- Function: clicks a folding drone arm into its open and folded positions and holds it there.
- Datum: the hinge axis.
- The arm's round eye has a radius of 4.3 mm and two notches, 0.6 deep with a 2 mm radius. At rest the spring's nose sits on a notch's flank, 0.4 mm in from the rim. The rear arms have a similar eye as a 6.6° cone, and their seats lean to match.
- Seat: two posts, 20.4 mm apart inside, with end walls 22.2 mm apart. Their back faces are 5.1 mm from the axis. Height from ledge to keeper: 5.8 mm or more.
- The eye may shift 0.1 mm in its bearings.
- Force wanted: 10 to 15 N in a notch, at most 30 N on the rim.
- It drops in from above, without fasteners.
- Greased plastic eye, outdoor use, a few thousand folds.
- 400,000 a year.

The seat makes this a beam on two supports 20.4 mm apart, pushed in the middle. I choose strip 5.6 mm wide and 0.4 thick. With 180 GPa its stiffness is 48 × 180,000 × 0.0299 / 20.4³ = 30 N/mm.

The nose is set so that, after the bearing play, the leaf bends 0.4 mm in a notch and 0.8 mm on the rim. That gives 12 N and 24 N. The stress at 24 N is 24 × 20.4 / 4 / 0.149 = 820 MPa. Full-hard 301 yields at about 965 MPa or more, and it resists rust.

At 400,000 a year a progressive die cuts and bends each leaf from strip. The nose is 2 mm in outside radius, to match the notch, and rises 1.34 mm on 45° flanks. The bends have a 1.6 mm inside radius, four times the thickness, which hard strip can take. Straight ends 22 mm overall lie loose in the seat. Tumbling takes off burrs that would cut the plastic eye.

The part in FreeCAD (millimetres):

```python
"""Detent leaf spring. A strip with a round nose in its middle, toward +y.

The origin is at mid-length and mid-width, level with the front face of the straight ends.
A front arm's hinge axis runs along z at y = 4.7.
"""

import math
import FreeCAD as App
import Part
from FreeCAD import Vector

LEAF_L, LEAF_W, LEAF_T, LEAF_R, LEAF_BEND, LEAF_FLANK = 22, 5.6, 0.4, 1.6, 45, 0.4  # detent leaf, tempered after forming
LEAF_BUMP = (2 * LEAF_R + LEAF_T) * (1 - math.cos(math.radians(LEAF_BEND))) + LEAF_FLANK * math.sin(math.radians(LEAF_BEND))

a, radius = math.radians(LEAF_BEND), LEAF_R + LEAF_T / 2
crest = Vector(0, LEAF_BUMP - LEAF_T / 2, 0)
shoulder = crest + Vector(radius * math.sin(a), -radius * (1 - math.cos(a)), 0)
knee = shoulder + Vector(math.cos(a), -math.sin(a), 0) * LEAF_FLANK
heel = Vector(knee.x + radius * math.sin(a), -LEAF_T / 2, 0)


def flip(p):
    """The point mirrored to the other half of the leaf."""
    return Vector(-p.x, p.y, p.z)


def leaf_side(d):
    """Edges of one side of the strip from -x to +x, at d from its centre line, and its right end point."""
    normal = Vector(math.sin(a), math.cos(a), 0)
    top = crest + Vector(0, d, 0)
    s = shoulder + normal * d
    k = knee + normal * d
    h = heel + Vector(0, d, 0)
    end = Vector(LEAF_L / 2, h.y, 0)
    bend_centre = heel + Vector(0, radius, 0)
    mid = bend_centre - Vector(math.sin(a / 2), math.cos(a / 2), 0) * (radius - d)
    edges = [
        Part.LineSegment(flip(end), flip(h)).toShape(),
        Part.Arc(flip(h), flip(mid), flip(k)).toShape(),
        Part.LineSegment(flip(k), flip(s)).toShape(),
        Part.Arc(flip(s), top, s).toShape(),
        Part.LineSegment(s, k).toShape(),
        Part.Arc(k, mid, h).toShape(),
        Part.LineSegment(h, end).toShape(),
    ]
    return edges, end


front, front_end = leaf_side(LEAF_T / 2)
back, back_end = leaf_side(-LEAF_T / 2)
right_end = Part.LineSegment(front_end, back_end).toShape()
left_end = Part.LineSegment(flip(back_end), flip(front_end)).toShape()

profile = Part.Face(Part.Wire(front + [right_end] + back[::-1] + [left_end]))
profile.translate(Vector(0, 0, -LEAF_W / 2))
leaf = profile.extrude(Vector(0, 0, LEAF_W))

result = leaf
Part.show(result)
```
